Between an 80 x 80 mm fan and the plastic floor above it there is a gap of 1 mm, through which cabin air would short-circuit past the slots in that floor. The fan's bore is 75 mm, its frame is flat on top, and the floor is lowered straight onto it when the station is closed. Two fans per station make 10,000 pieces a year; the air is humid, and the floor may be lifted again for service.

The gap needs something that springs back after service, and it has no room for a groove or screws. A flat foam frame stuck to the fan does it.

The foam is 1.5 mm thick, so the floor presses it by 0.5 mm, a third of its thickness. That takes up small errors in height and puts little load on the fan.

The hole is 76 mm across and clears the 75 mm bore. At the middle of each side only 2 mm of the fan's frame is left to seal on. The outside is therefore 84 mm square, 2 mm beyond the frame, so a gasket stuck on slightly askew still covers the frame's edge. The corners have a 4 mm radius.

Die cutting makes it in one stroke from sheet.

CAD program (OpenSCAD, mm):

```openscad
// Fan gasket.

$fn = 192;

INNER_FAN = [80, 25, 71.5, 4.3];
FAN_GASKET = 84;
FAN_GASKET_T = 1.5;

eps = 0.01;

module centred(length, width, r) {
    offset(r = r)
        square([length - 2 * r, width - 2 * r], center = true);
}

// Closes the gap between the fan and the plastic floor above it.
module fan_gasket() {
    difference() {
        linear_extrude(FAN_GASKET_T)
            centred(FAN_GASKET, FAN_GASKET, 4);
        translate([0, 0, -eps])
            cylinder(r = INNER_FAN[0] / 2 - 2, h = FAN_GASKET_T + 2 * eps);
    }
}

fan_gasket();
```
